Behind a robot's elbow, a motor's pinion turns a hollow drive shaft that runs to the wrist. This is the wheel on that shaft.

- Pinion: module 3, 32 teeth, 22 mm wide, 135 mm from the shaft's axis. It brings 29 N m at peak and turns up to 4,000 rpm, both ways.
- Shaft: 45 mm, with a 6 × 6 × 32 key.
- Datum: the pinion's outer face, depths inward. The shaft's ball bearing (45 × 68 × 12) begins at 39 mm, and its inner ring is 52.4 mm across. The wheel must locate against that ring and touch nothing else of the bearing.
- A cover with a 60 mm hole lies in front of the bearing, from 34 to 39 mm.
- The room round the teeth is 188 mm in diameter and filled with grease.
- It must not creep along the shaft. A key can reach in from the side at 28 mm depth.
- Yearly need: 20.

At 135 mm centres, module 3 and 32 teeth on the pinion leave 58 teeth for the wheel. Its tips measure 180 mm, 4 mm clear of the room all round.

The tooth force is 29 / 0.048 = 600 N, which bends a 22 mm tooth with only some 20 MPa. Wear under constant reversing matters more, so the wheel is 16MnCr5, hobbed, case-hardened and ground.

A 58 mm hub reaches 17 mm inward through the cover's hole with 1 mm to spare. A 3 mm chamfer cuts its end face down to 52 mm, so it bears on the inner ring alone.

The keyway is broached right through. Opposite it an M5 set screw, 28 mm in, locks the wheel lengthwise, where the wall has its full 6.5 mm for the thread.

The part in build123d (millimetres):

```python
"""R gear."""

import functools
import math
from typing import NamedTuple
from build123d import *

class Cut(NamedTuple):
    """A machined feature, cut from one side between two levels of that axis. Its spots are the two other coordinates.
    face: a flat of d = (length, width); pocket: the same with walls and round corners; room: a round pocket; seat: a round fit with a lead-in; spot: a flat-bottomed counterbore; drill, ream, tap."""
    kind: str
    side: str
    top: float
    floor: float
    d: float | tuple
    spots: list = [(0, 0)]
    cored: float = 0  # the hole that is already there
    fine: float = 0  # the pitch of a fine thread
    pointed: bool = False  # a blind hole that ends in its drill's point

    @property
    def pitch(self):
        return self.fine or PITCH[self.d]

    @property
    def tap_drill(self):
        return round(self.d - self.pitch, 1)


SIDES = {"+X": (1, 0, 0), "-X": (-1, 0, 0), "+Y": (0, 1, 0), "-Y": (0, -1, 0), "+Z": (0, 0, 1), "-Z": (0, 0, -1)}
PITCH = {3: 0.5, 4: 0.7, 5: 0.8, 6: 1, 8: 1.25, 10: 1.5, 12: 1.75, 16: 2, 20: 2.5, 24: 3}
LEAD_IN, DRILL_POINT = 0.8, 0.3
POCKET_CORNER = 12


def set_screw_hole(d, outside, hole, z):
    """Through a hub about z, opposite its keyway."""
    return Cut("tap", "-X", -outside / 2, 1 - hole / 2, d, [(0, z)])


KEYS = {5: (5, 3, 2.3), 6: (6, 3.5, 2.8), 8: (7, 4, 3.3), 10: (8, 5, 3.3), 16: (10, 6, 4.3)}  # DIN 6885, by width: height, depth in the shaft, depth in the hub
KEY_PIECES = {"Key": (6, 20), "Long key": (6, 32), "Narrow key": (5, 32)}
S_PILOT = 3
NOSE_BEARING_X = 176
R_MODULE = 3
R_GEAR_TEETH = 58
R_GEAR_X = 137
R_GEAR_WIDTH = 22
R_HUB_D = 58
R_GEAR_SET_X = R_GEAR_X + R_GEAR_WIDTH + 6
R_TUBE_D = 45
DOWN = (Align.CENTER, Align.CENTER, Align.MAX)


def point(side, level, at=(0, 0)):
    u, v = at
    return Vector({"X": (level, u, v), "Y": (u, level, v), "Z": (u, v, level)}[side[1]])


def facing(side, level=0, at=(0, 0)):
    """A place on a face whose z points out to that side."""
    return Plane(point(side, level, at), x_dir=(0, 1, 0) if side[1] == "X" else (1, 0, 0), z_dir=SIDES[side]).location


def outline(points, plane=Plane.XY):
    """A closed sketch through points; a third number rounds that corner or, if negative, chamfers it."""
    with BuildSketch(plane) as sketch:
        corners = [p[:2] for p in points]
        turning = sum(a[0] * b[1] - a[1] * b[0] for a, b in zip(corners, corners[1:] + corners[:1]))
        Polygon(*(corners if turning > 0 else corners[::-1]), align=None)
        for u, v, size in (p for p in points if len(p) > 2):
            corner = sketch.vertices().sort_by_distance((u, v))[0]
            if size > 0:
                fillet(corner, size)
            else:
                chamfer(corner, -size)
    return sketch.sketch


def oblong(length, width, corner, at=(0, 0)):
    return [(at[0] + u * length / 2, at[1] + v * width / 2, *[corner] * bool(corner)) for u, v in ((-1, -1), (1, -1), (1, 1), (-1, 1))]


def profile(points, at=Location()):
    """Half the section of a round piece, as (radius, height)."""
    return outline(points, Plane(at * Plane.XZ.location))


def turned(points, at=Location(), mode=Mode.ADD):
    """Adds a round body about the z of a place."""
    revolve(profile(points, at), Axis(Plane(at).origin, Plane(at).z_dir), mode=mode)


def rod(d, z0, z1, mode=Mode.ADD):
    """Adds a cylinder between two heights, at the current places."""
    add(Solid.make_cylinder(d / 2, abs(z1 - z0), Plane.XY.offset(min(z0, z1))), mode=mode)


def machine(cuts):
    """Takes the machined features off the piece that is being built."""
    for cut in cuts:
        depth = abs(cut.top - cut.floor)
        with BuildPart(mode=Mode.PRIVATE) as tool:
            if cut.kind == "face":
                Box(*cut.d, depth, align=DOWN)
            elif cut.kind == "pocket":
                extrude(outline(oblong(*cut.d, POCKET_CORNER)), -depth)
            elif cut.kind == "seat":
                r = cut.d / 2
                turned([(0, 1), (r + LEAD_IN + 1, 1), (r, -LEAD_IN), (r, -depth), (0, -depth)])
            elif cut.kind == "spigot":
                r = cut.cored / 2
                turned([(r - LEAD_IN - 1, 1), (cut.d / 2, 1), (cut.d / 2, -depth), (r, -depth), (r, -LEAD_IN)])
            elif cut.pointed:
                turned([(0, 0), (cut.d / 2, 0), (cut.d / 2, -depth), (0, -depth - DRILL_POINT * cut.d)])
            else:
                rod(cut.d, -depth, 0)
            if cut.kind == "tap":
                rod(cut.tap_drill, -depth - 3 * cut.pitch, 0)
        with Locations(*[facing(cut.side, cut.top, at) for at in cut.spots]):
            add(tool.part, mode=Mode.SUBTRACT)


def half_tooth(module, teeth, backlash, r):
    """The angle from an involute tooth's middle to its flank, at a radius."""
    pitch, pressure = module * teeth / 2, math.radians(20)
    involute = lambda a: math.tan(a) - a
    return (math.pi * module / 2 - backlash) / (2 * pitch) + involute(pressure) - involute(math.acos(min(1, pitch * math.cos(pressure) / r)))


def flank(module, teeth, backlash):
    """One flank of an involute tooth, from root to tip, as (radius, angle from the tooth's middle)."""
    pitch = module * teeth / 2
    base, root, tip = pitch * math.cos(math.radians(20)), pitch - 1.25 * module, pitch + module
    start = max(base, root)
    return [(r, half_tooth(module, teeth, backlash, r)) for r in [root] * (root < base) + [start + (tip - start) * k / 4 for k in range(5)]]


def tip_radius(module, teeth):
    return module * (teeth + 2) / 2


def tooth_gaps(module, teeth, z0, z1):
    """Cuts spur teeth or a spline into a blank."""
    with BuildPart(mode=Mode.PRIVATE) as gaps:
        rod(2 * tip_radius(module, teeth) + 2, z0, z1)
        extrude(gear_outline(module, teeth, z0), z1 - z0, mode=Mode.SUBTRACT)
    add(gaps.part, mode=Mode.SUBTRACT)


def gear_outline(module, teeth, z=0, backlash=None):
    """Spur teeth, the first on +x."""
    side = flank(module, teeth, backlash or 0.06 * module)
    place = lambda r, a: (r * math.cos(a), r * math.sin(a))
    with BuildSketch(Plane.XY.offset(z)) as sketch:
        with BuildLine():
            for k in range(teeth):
                middle, step = 2 * math.pi * k / teeth, 2 * math.pi / teeth
                rising, falling = [place(r, middle - a) for r, a in side], [place(r, middle + a) for r, a in side[::-1]]
                Spline(rising[-5:])
                Line(rising[-1], falling[0])
                Spline(falling[:5])
                if len(side) > 5:
                    Line(rising[:2])
                    Line(falling[-2:])
                Line(falling[-1], place(side[0][0], middle + step - side[0][1]))
        make_face()
    return sketch.sketch


def keyway(d, z0, z1, width):
    """Cuts a keyway on +x through a hub's bore."""
    with Locations((0, 0, z0)):
        Box(d / 2 + KEYS[width][2], width, z1 - z0, align=(Align.MIN, Align.CENTER, Align.MIN), mode=Mode.SUBTRACT)


def spur_blank(module, teeth, width, hole, hub=0, hub_length=0, edge=0.5, recess=0):
    """The turned blank of a spur gear: teeth from z = 0, its hub above them, and a recess of that diameter under them."""
    tip = tip_radius(module, teeth)
    top = [(hub / 2, width), (hub / 2, width + hub_length, -edge)] if hub else []
    under = [(hole / 2, S_PILOT, -0.5), (recess / 2, S_PILOT), (recess / 2, 0, -0.5)] if recess else [(hole / 2, 0, -0.5)]
    return [*under, (tip, 0), (tip, width), *top, (hole / 2, width + hub_length, -0.5)]


R_GEAR = (R_MODULE, R_GEAR_TEETH, R_GEAR_WIDTH, R_TUBE_D, R_HUB_D, NOSE_BEARING_X - R_GEAR_X - R_GEAR_WIDTH, 3)  # its hub bears on the bearing's inner ring
R_GEAR_SET = set_screw_hole(5, R_HUB_D, R_TUBE_D, R_GEAR_SET_X - R_GEAR_X)


def spur(size, key=0, cuts=()):
    module, teeth, width, hole = size[:4]
    with BuildPart() as gear:
        turned(spur_blank(*size))
        tooth_gaps(module, teeth, 0, width)
        if key:
            keyway(hole, 0, width + size[5], key)
        machine(cuts)
    return gear.part


@functools.cache
def make_r_gear():
    return spur(R_GEAR, KEY_PIECES["Long key"][0], [R_GEAR_SET])


result = make_r_gear()
```
